The glowing chest of a toddler's robot is also a button. Datum: the back of the circuit board behind it, in line with the chest dome; y up, z toward the child.
- It fills a shield-shaped window in the torso's 3 mm shell: 75 mm wide at y −23, pointed at y −35.5, and 40 wide at the top, y 41. The shell's outside is about 17 mm out and leans back toward the top.
- Four red LEDs on the board shine through it.
- A rubber dome on the axis, top at z 6.1, returns it and closes its contact when pressed in by 1.1 mm.
- The guides are a sleeve round the dome, bore 8.7, outside 11.8, top at z 11.6, and two bores of 3.9 mm at x ±21.5, tops at z 11, open below at z 4.8.
- It moves 1.5 mm, wherever it is pressed. The dome must be spared a 50 N push.
- It goes in from behind and can't be pulled out.
- 100,000 are needed each year.

Light and hard pushes both pass through this piece, so it is moulded in translucent red polycarbonate, which is tough as well as clear. The face lies flush with the torso's surface and is 2.4 mm thick. Its drafted edge keeps at least 0.25 mm from the window.

A child will press the rim as often as the middle. Two 3.4 mm pins, 43 mm apart, run in the outer bores and keep the lens from turning in its window. They don't keep it level: with about 0.4 mm of play over 5 mm of bore, it can tilt some 4° any way. Pushed at one side, it rocks on the flange at the other: the pushed side goes in about 2.7 mm before the stem lands, and the middle 1.4 mm, which still closes the contact. A push at its top rocks it on the flange at its point, and is to be tested. A push at its point rocks it on the flange at its top, as the last paragraph shows, and is to be tested too. Between the pins a cross-ribbed stem reaches 0.15 mm into the dome when the face is flush. The dome lifts the lens 0.1 mm, until the flange meets the shell, which leaves 0.05 mm of preload. The stem's shoulders land on the sleeve 1.5 mm below flush, so the dome never carries the 50 N.

A flange reaches 1.8 mm past the window behind the shell, all round, and holds the lens in. At the top, it leans back with the chest. The mould's parting follows it, and the gate sits on it, where it can't be seen.

The flange runs on round the top, to y 42.8, for the sake of a push at the point. A flange that ends at y 15, below the part of the chest that leans back, lets the lens rock on its ends: the pins bind with the middle only about 1 mm in, short of the 1.1 mm that closes the contact, and the top lifts about 1.7 mm out of the chest. Held at y 42.8, the lens tilts only about 2° before the stem lands (1.6 mm from rest, over 42.8 mm), and the pins allow some 4°. The point then goes in about 2.9 mm, and the middle 1.6 mm, which closes the contact.

CAD program (CadQuery, mm):

```python
"""Chest lens, which is also a button. Drawn in the torso's frame: the brief's datum lies at (0, 78, 13.4)."""

import math
import cadquery as cq


def both(*places):
    """Each place, and its mirror image across the middle."""
    return [(side * p[0], *p[1:]) for p in places for side in (1, -1)]


WALL, THIN = 3, 2.4  # shells; caps, covers and inside frames
RIB_DRAFT = 0.6
PLAY, FLANGE = 0.3, 1.5  # round a moving cap; how far its flange reaches below the shell
BOARD = 1.6
NECK_Z = 135
TORSO_W, TORSO_FRONT = 109, 31
TORSO_BOTTOM, TORSO_WAIST, TORSO_TOP = 33, 68, 125  # the top is a flat deck inside the head
TORSO_TAPER, TORSO_LEAN = 0.0015, 0.18  # of the width, for each mm of height; of the depth, at the top
COLLAR_R = 55  # the torso's sides above the shoulders, about the neck's axis
LENS_TIP, LENS_CORNER, LENS_SIDE, LENS_TOP = 42.5, (37.5, 55), (36.3, 82), (20, 119)
CHEST_Z = 78
MAIN_BOARD_AT = 13.4
LENS_PINS = both((21.5, 0))
LENS_PIN_D = 3.6
KEY_TRAVEL = 1.5
DOME_H = 4.5
SLEEVE_BORE = 8.6


def norm(power, *values):
    return sum(abs(v) ** power for v in values) ** (1 / power)


def chest_form(x, y, z):
    """Its collar is round about the neck's axis, so the gap to the rocking head never takes a finger. It closes above the deck."""
    t, rise = z / TORSO_FRONT, y - TORSO_WAIST
    drawn, up = 1 - 0.03 * t, min(max(rise / (TORSO_TOP - TORSO_WAIST), 0), 1.3)
    half = norm(80, TORSO_W / 2 * (1 - TORSO_TAPER * rise), math.sqrt(max(COLLAR_R ** 2 - min(y - NECK_Z, 0) ** 2, 0)))
    r = norm(3.2, x / half / drawn, max(t, 0) / (1 - TORSO_TAPER * rise / 2 - TORSO_LEAN * up ** 4))
    end = (rise / (TORSO_TOP + 18 - TORSO_WAIST) / drawn) ** 16 if rise > 0 else (rise / (TORSO_WAIST - TORSO_BOTTOM) / drawn) ** 4
    return (r ** 4.6 + end) ** (1 / 4.6) - 1


CHEST_FORM = (0, 84, -6), (54, 54, 34), 80  # middle, proportions, points round a section


def section(rise):
    """Points and normals of the chest's form, all round, seen from its middle at that angle of rise."""
    middle, (a, b, h), count = CHEST_FORM
    found = []
    for k in range(count):
        turn, tilt = 2 * math.pi * (k + 0.5) / count, math.radians(rise)
        way = a * math.cos(tilt) * math.sin(turn), b * math.cos(tilt) * math.cos(turn), h * math.sin(tilt)
        near, far = 0.2, 1.8
        for _ in range(24):
            reach = (near + far) / 2
            point = [m + w * reach for m, w in zip(middle, way)]
            near, far = (reach, far) if chest_form(*point) < 0 else (near, reach)
        slope = [
            chest_form(*(p + 0.05 * (i == j) for j, p in enumerate(point)))
            - chest_form(*(p - 0.05 * (i == j) for j, p in enumerate(point)))
            for i in range(3)
        ]
        found.append((cq.Vector(*point), cq.Vector(*slope).normalized()))
    return found


def loop(points):
    edge = cq.Edge.makeSpline(points, periodic=True, parameters=list(range(len(points) + 1)))
    return cq.Wire.assembleEdges([edge])


SECTIONS = [section(rise) for rise in range(0, 86, 5)]


def skin(inset=0):
    """The form's body, lofted through its sections, that much inside its surface. It reaches past the parting plane."""
    rows = [[p - n * inset for p, n in found] for found in SECTIONS]
    for end in (0, -1):
        level = sum(p.z for p in rows[end]) / len(rows[end])
        rows[end] = [cq.Vector(p.x, p.y, level) for p in rows[end]]
    return cq.Workplane(obj=cq.Solid.makeLoft([loop(row) for row in rows]))


def lean(height):
    return abs(height) * math.tan(math.radians(RIB_DRAFT))


def post(d, tip, root):
    """A round boss, d across at its tip and wider toward its root."""
    return cq.Solid.makeCone(d / 2, d / 2 + lean(root - tip), root - tip, cq.Vector(0, 0, tip), cq.Vector(0, 0, 1))


def block(width, length, tip, root):
    """A rib or pad, width by length at its tip and wider toward its root."""
    grown = lean(root - tip)
    return (
        cq.Workplane("XY", origin=(0, 0, root))
        .rect(width + 2 * grown, length + 2 * grown)
        .extrude(tip - root, taper=RIB_DRAFT)
    )


def toward(center, point, distance):
    """The point at that distance from center, on the way to another point."""
    return center + (point - center).normalized() * distance


def arc_through(*points):
    """Centre and radius of the arc through three points."""
    arc = cq.Edge.makeThreePointArc(*(cq.Vector(*p) for p in points))
    return arc.arcCenter(), arc.radius()


def shield(grow, z):
    """The chest lens, seen from the front: its outline at height z, with rounded corners."""
    dip = (LENS_CORNER[0] * 0.45, LENS_CORNER[1] - 3.5)
    low, low_r = arc_through((0, LENS_TIP), dip, LENS_CORNER)
    side, side_r = arc_through(LENS_CORNER, LENS_SIDE, LENS_TOP)
    radius = max(2.5 + grow, 1)
    inset = radius - grow

    # centres of the rounded corners
    tip = cq.Vector(0, low.y + math.sqrt((low_r + inset) ** 2 - low.x ** 2))
    span, way = (side - low).Length, (side - low).normalized()
    along = ((low_r + inset) ** 2 - (side_r - inset) ** 2 + span ** 2) / (2 * span)
    across = math.sqrt((low_r + inset) ** 2 - along ** 2)
    corner = low + way * along + cq.Vector(way.y, -way.x) * across
    top_y = LENS_TOP[1] - inset
    top = cq.Vector(side.x + math.sqrt((side_r - inset) ** 2 - (top_y - side.y) ** 2), top_y)

    # the right half, from the tip up to the flat top
    low_start, low_end = (toward(low, p, low_r - grow) for p in (tip, corner))
    side_start, side_end = (toward(side, p, side_r + grow) for p in (corner, top))
    top_end = cq.Vector(top.x, LENS_TOP[1] + grow)
    low_mid = toward(low, (low_start + low_end) * 0.5, low_r - grow)
    corner_mid = toward(corner, (low_end + side_start) * 0.5, radius)
    side_mid = toward(side, (side_start + side_end) * 0.5, side_r + grow)
    top_mid = toward(top, (side_end + top_end) * 0.5, radius)

    right = [low_start, low_mid, low_end, corner_mid, side_start, side_mid, side_end, top_mid, top_end]
    right = [(p.x, p.y) for p in right]
    left = [(-x, y) for x, y in reversed(right)]

    outline = cq.Workplane("XY", origin=(0, 0, z)).moveTo(*right[0])
    for i in range(1, len(right), 2):
        outline = outline.threePointArc(right[i], right[i + 1])
    outline = outline.lineTo(*left[0])
    for i in range(1, len(left), 2):
        outline = outline.threePointArc(left[i], left[i + 1])
    return outline.threePointArc((0, tip.y - radius), right[0]).close()


def stem(board, sleeve, top):
    """Rests on the dome with a little preload; its shoulders stop on the sleeve."""
    blade = block(SLEEVE_BORE - 0.6, 1.3, board + DOME_H - 0.15, top)
    shoulders = block(SLEEVE_BORE + 3.2, 1.8, sleeve + KEY_TRAVEL, top)
    return blade.union(blade.rotate((0, 0, 0), (0, 0, 1), 90)).union(shoulders)


CHEST_SLEEVE_TOP = 11.6  # from the main board's back
LENS = (0, CHEST_Z, MAIN_BOARD_AT)  # the main board's frame, in the front shell's


def drafted(grow, foot, high):
    wires = [shield(grow - lean(z - foot), z).val() for z in (foot, high)]
    return cq.Workplane(obj=cq.Solid.makeLoft(wires, True))


def lens_prisms():
    """Crown, flange and hollow. The flange runs on round the top, where a push at the point rocks the lens."""
    low, high = 12, TORSO_FRONT + 3
    flange = shield(1.8, low).extrude(high - low)
    return drafted(0.05 - PLAY, low, high), flange, drafted(-PLAY - 1.8, low - 1, high)


pin = post(LENS_PIN_D - 0.2, 5.6, 20)
pins = cq.Workplane("XY").pushPoints(LENS_PINS).eachpoint(lambda place: pin.moved(place))
guides = stem(BOARD, CHEST_SLEEVE_TOP, 20).union(pins)

crown, flange, hollow = lens_prisms()
lens = (
    skin()
    .intersect(crown)
    .union(skin(WALL + 0.1).intersect(flange))
    .cut(skin(WALL + FLANGE))
    .cut(skin(THIN).intersect(hollow))
    .union(guides.translate(LENS).intersect(skin(WALL / 2)))
)

result = lens
```
